The shank of an exoskeleton hangs on two cheeks that turn about the knee's axle. This is the one toward the wearer, and it must fit either leg. Datum: knee axis, shank along −Y, Z away from the wearer, in mm.

- A fixed stop bar, 10 across and 36 from the axis, that the cheek meets at 53° and 127° from X, at the two ends of its travel. Worst case 83 N m per cheek, 2.3 kN on the bar.
- Axle 12; bearing inner rings, 15.8 and 18.4 across, end at Z −15.5 and −23.5.
- A lever runs at Z −16.5, a side plate at Z −22.5.
- The lever's 6 mm pin, 24 below the axis, is limited to 7° each way.
- End block, 34 wide, against Z −17: M4 screws at (±11.5, −73), (±11.5, −84.5); 4 mm dowel at (−5.4, −68.5); M4 lock screw of a winding shaft at (0, −80).
- Shank adaptor on the wearer's side: M4 screws at (0, −32), (0, −44). The block's screws at (11.5, −73) and (−11.5, −84.5) pass through it too.
- Yearly need: 4.

The stop decides this part. Above the axle two horns rise with a notch between them, 10.4 mm wide, whose round ends close on the bar. 2.3 kN on 10 × 5 mm presses with 46 MPa. The notch is symmetric about the shank's line, and hollow corners beside the horns have a 12 mm radius to spread the load into the hub.

The cheek is a 5 mm plate, milled from 7075-T6, with 0.5 mm to lever and side plate. Below the hub it is 34 mm wide. At the limit slot, the weakest section there, 83 N m on 922 mm³ gives 90 MPa.

That slot is an arc 6.4 mm wide, with end centres at 6.5°; the pin's play makes up the 7°.

A 15.4 mm land, 1.5 mm proud on each face, spaces the bearings' inner rings. The end screws and the lock screw are countersunk toward the wearer, so the adaptor lies flat. Its own two screws find threads in the cheek, as there is no room for nuts beside the lever.

The part in build123d (millimetres):

```python
"""Knee inner cheek."""

import math
from collections import namedtuple
from build123d import *

CLEAR = {3: 3.4, 4: 4.5, 5: 5.5, 6: 6.6}
SINK_D = 9.2
LEAD_IN = 0.3
LEVER_IN, LEVER_T = 12.5, 4
LINK_GAP = 0.5
CHEEK_T = 5
LEVER_OUT = LEVER_IN + LEVER_T
CHEEK_IN = LEVER_OUT + LINK_GAP
CHEEK_OUT = CHEEK_IN + CHEEK_T
PLATE_IN = CHEEK_OUT + LINK_GAP
AXLE_D, SHOULDER_T, HUB_R, KNEE_HUB_R = 12, 1, 17, 21
PLATE_BEARING = PLATE_IN + SHOULDER_T
Bearing = namedtuple("Bearing", "d width ring shield shoulder boss top")
BEARING = Bearing(24, 6, 15.8, 20.2, shoulder=21, boss=30, top=31)  # 6901, static rating 1.46 kN
KNEE_BEARING = Bearing(32, 10, 18.4, 26.4, shoulder=28, boss=38, top=33.5)  # 6201, static rating 3.1 kN
LEVER_BEARING = LEVER_OUT - SHOULDER_T - BEARING.width
LAND_D = 15.4  # bears on an inner ring only
ROLLER_PIN = 4
ROLLER_X = 5.4
LIMIT_R = 24
LIMIT_PIN = 6
LIMIT_SLOT = 6.4
STOP_D = 10
HORN_OUT, HORN_R, HORN_BACK, NOTCH_PLAY = 2.5, 6, 3.2, 0.4  # the horns that close on it
END_BOTTOM = -90
END_SCREWS = [(-11.5, -73), (11.5, -84.5), (11.5, -73), (-11.5, -84.5)]
GUIDE_ROLLERS = [(-ROLLER_X, -68.5), (ROLLER_X, -68.5)]
CHEEK_CORNER, CHEEK_ROOT = 5.5, 12
KNEE_FOLD = 74  # the knee's output link meets the stop bar when straight, and at this flexion
SPOOL_Y = -80
KNEE_LINK_SCREWS = [(0, -32), (0, -44)]  # for the next link, on the inner cheek
MAGNET_CAP_SCREWS = [(7, 26), (-7, 26)]
KNEE_DOWELS = [112.5, 142.5]
Joint = namedtuple("Joint", "name tilt hand lag arm swing stop stop_r holder box bridge ties taps dowels bearing plate window preload wire give")
KNEE = Joint("knee", tilt=90, hand=-1, lag=10, arm=-90, swing=(-70, 0), stop=90 - KNEE_FOLD / 2, stop_r=36, holder=None, box=(14, 82), bridge=None, bearing=KNEE_BEARING,
             ties=[], taps=[(3, p) for p in MAGNET_CAP_SCREWS], dowels=KNEE_DOWELS, preload=1, wire=3.8, give=7, window=[(2, 42, 7), (24, 62, 7), (2, 64, 7)],
             plate=[(0, 0, KNEE_HUB_R), (52, 80, 12), (19, 140, -6), (10, 153, 3), (-10, 153, 3)])
UP = (Align.CENTER, Align.CENTER, Align.MIN)


def polar(radius, angle):
    return Vector(radius, 0).rotate(Axis.Z, angle)


def round_circles(circles):
    """The face inside a line that runs anticlockwise round circles (x, y, radius)."""
    runs = []
    for (xa, ya, ra), (xb, yb, rb) in zip(circles, circles[1:] + circles[:1]):
        out = math.degrees(math.atan2(yb - ya, xb - xa) - math.acos((ra - rb) / math.hypot(xb - xa, yb - ya)))
        runs.append((Vector(xa, ya) + polar(ra, out), Vector(xb, yb) + polar(rb, out)))
    edges = []
    for (a, b), (c, _) in zip(runs, runs[1:] + runs[:1]):
        edges += [Edge.make_line(a, b), Edge.make_tangent_arc(b, b - a, c)]
    return Face(Wire(edges))


def hollow_corners(sketch):
    """The corners of a sketch that a cutter leaves round."""
    face, probe = sketch.face(), Face(Wire.make_circle(0.2))
    return sketch.vertices().filter_by(lambda v: sum(f.area for f in (face & probe.moved(Pos(v))).faces()) > 0.52 * probe.area)


def through(diameter):
    Cylinder(diameter / 2, 400, mode=Mode.SUBTRACT)


def reamed(diameter):
    """A through hole with a lead-in at the place where it starts."""
    CounterSinkHole(diameter / 2, diameter / 2 + LEAD_IN, counter_sink_angle=90)


def countersunk():
    CounterSinkHole(CLEAR[4] / 2, SINK_D / 2, counter_sink_angle=90)


def horn_tips(joint, first, last, diameter):
    """The circles that end two horns, which meet a bar of that diameter at the angles first and last."""
    back = math.degrees((diameter / 2 + HORN_BACK) / joint.stop_r)
    return [(tip.X, tip.Y, HORN_R) for tip in (polar(joint.stop_r + HORN_OUT, angle) for angle in (first - back, last + back))]


def stop_notch(joint, first, last, diameter):
    """The bar's way between the horns. Each end is a seat that closes round the bar."""
    play = math.degrees(NOTCH_PLAY / 2 / joint.stop_r)
    SlotArc(Edge.make_circle(joint.stop_r, start_angle=first + play, end_angle=last - play), diameter + NOTCH_PLAY, mode=Mode.SUBTRACT)


def make_output_cheek(joint):
    """What both cheeks share; +Z is away from the lever. The lands are the spacers of the axle's stack."""
    corner_x, corner_y = HUB_R - CHEEK_CORNER, END_BOTTOM + CHEEK_CORNER
    limit = joint.give - math.degrees((LIMIT_SLOT - LIMIT_PIN) / 2 / LIMIT_R)
    with BuildPart() as cheek:
        with BuildSketch(Plane.XY.offset(CHEEK_IN)) as side:
            add(round_circles([(0, 0, HUB_R), (-corner_x, corner_y, CHEEK_CORNER), (corner_x, corner_y, CHEEK_CORNER)]))
            if joint is KNEE:  # these horns stop the shank itself, whatever the spring gives
                add(round_circles([(0, 0, HUB_R), *horn_tips(joint, joint.stop, joint.stop + KNEE_FOLD, STOP_D)]))
                stop_notch(joint, joint.stop, joint.stop + KNEE_FOLD, STOP_D)
                fillet(hollow_corners(side), CHEEK_ROOT)
            SlotArc(Edge.make_circle(LIMIT_R, start_angle=270 - limit, end_angle=270 + limit), LIMIT_SLOT, mode=Mode.SUBTRACT)
        extrude(amount=CHEEK_T)
        with Locations((0, 0, LEVER_BEARING + BEARING.width)):
            Cylinder(LAND_D / 2, PLATE_BEARING - LEVER_BEARING - BEARING.width, align=UP)
        with Locations((0, 0, PLATE_BEARING)):
            reamed(AXLE_D)
        with Locations(GUIDE_ROLLERS[0]):
            through(ROLLER_PIN)
        with Locations(*[(x, y, CHEEK_OUT) for x, y in END_SCREWS]):
            countersunk()
    return cheek.part


joint = KNEE

with BuildPart() as cheek:
    add(mirror(make_output_cheek(joint), Plane.XY, mode=Mode.PRIVATE))
    with Locations(Pos(0, SPOOL_Y, -CHEEK_OUT) * Rot(X=180)):
        countersunk()
    if joint is KNEE:
        with Locations(*KNEE_LINK_SCREWS):
            through(4)

result = cheek.part
```
